- Front ring of a robot's tool drive: it covers the joint round the turning output and sits under the heads of the reducer's mounting screws.
- Datum: front face of the reducer's flange, Ø60.
- Screws: four M3 on Ø53 at 55°, 125°, 235° and 305°. They pass the 20 mm flange into the wrist and hold the drive against 23 N m at peak.
- Tool disc: Ø40, turning in the middle, its face 12 mm ahead of the datum. The front 6 mm of its rim must stay free for tools.
- The disc has a zero notch at 90°; the fixed side needs its counterpart.
- Indoors, in sight, touched by tools; 3,000 a year.

Clamping decides the material. By friction on Ø53, each screw needs 23/(0.15 × 4 × 0.0265) = 1.4 kN, through small M3 heads. Steel C45 takes that pressure without settling. The ring is turned from tube and drilled, its scallops and notch are milled, and it is blackened.

It is 6 mm thick, so exactly 6 mm of the disc's rim stays free. The bore is Ø41, 0.5 mm clear of the turning disc all round.

The lower 3 mm is a full Ø60 flange with Ø3.4 holes. Above it a ring of Ø56 stands 3 mm higher and is scalloped to Ø8 round each screw. The 3 mm heads therefore end level with the front face, and a key reaches them straight from ahead. A notch 2 mm wide and 1 mm deep at 90° lines up with the disc's notch at zero.

The model, in CadQuery:

```python
"""Gear cap."""

import math
import cadquery as cq

LEAD_IN = 0.5  # chamfer on each corner that stands out
CLEARANCE = {2.5: 2.9, 3: 3.4, 4: 4.5, 5: 5.5, 6: 6.6, 8: 9, 12: 13.5}
GEAR_CAP_THICK = 6
GEAR_CAP_SEAT, GEAR_CAP_RING, GEAR_CAP_SCALLOP = 3, 56, 8  # its raised ring is scalloped round the four screws
FLANGE_D = 40


def polar(radius, angle, centre=(0, 0)):
    return centre[0] + radius * math.cos(math.radians(angle)), centre[1] + radius * math.sin(math.radians(angle))


# A zero mark: a notch with round ends in a face; their centres lie at that radius and its length farther out.
TICK_WIDTH = 2
TICK_RADIUS, TICK_ANGLE, TICK_DEPTH, TICK_LENGTH = FLANGE_D / 2, 90, 1, 5

# Strain wave unit
CUP14_FLANGE = 60
CUP14_CIRCLE = 53
CUP14_ANGLES = (55, 125, 235, 305)
CUP14_SCREW = 3

flange_spots = [polar(CUP14_CIRCLE / 2, angle) for angle in CUP14_ANGLES]


def gear_cap_profile():
    flange, ring, bore = CUP14_FLANGE / 2, GEAR_CAP_RING / 2, (FLANGE_D + 1) / 2
    return [
        (flange - LEAD_IN, 0),
        (flange, LEAD_IN),
        (flange, GEAR_CAP_SEAT - LEAD_IN),
        (flange - LEAD_IN, GEAR_CAP_SEAT),
        (ring, GEAR_CAP_SEAT),
        (ring, GEAR_CAP_THICK - LEAD_IN),
        (ring - LEAD_IN, GEAR_CAP_THICK),
        (bore + LEAD_IN, GEAR_CAP_THICK),
        (bore, GEAR_CAP_THICK - LEAD_IN),
        (bore, LEAD_IN),
        (bore + LEAD_IN, 0),
    ]


screw_holes = (
    cq.Workplane("XY", origin=(0, 0, -1))
    .pushPoints(flange_spots)
    .circle(CLEARANCE[CUP14_SCREW] / 2)
    .extrude(GEAR_CAP_THICK + 2)
)
scallops = (
    cq.Workplane("XY", origin=(0, 0, GEAR_CAP_SEAT))
    .pushPoints(flange_spots)
    .circle(GEAR_CAP_SCALLOP / 2)
    .extrude(GEAR_CAP_THICK)
)
notch = (
    cq.Workplane("XY", origin=(0, 0, GEAR_CAP_THICK - TICK_DEPTH))
    .pushPoints([polar(TICK_RADIUS + TICK_LENGTH / 2, TICK_ANGLE)])
    .slot2D(TICK_LENGTH + TICK_WIDTH, TICK_WIDTH, TICK_ANGLE)
    .extrude(TICK_DEPTH + 0.5)
)

cap = (
    cq.Workplane("XZ")
    .polyline(gear_cap_profile())
    .close()
    .revolve(360, (0, 0), (0, 1))
    .cut(screw_holes)
    .cut(scallops)
    .cut(notch)
)

result = cap
```
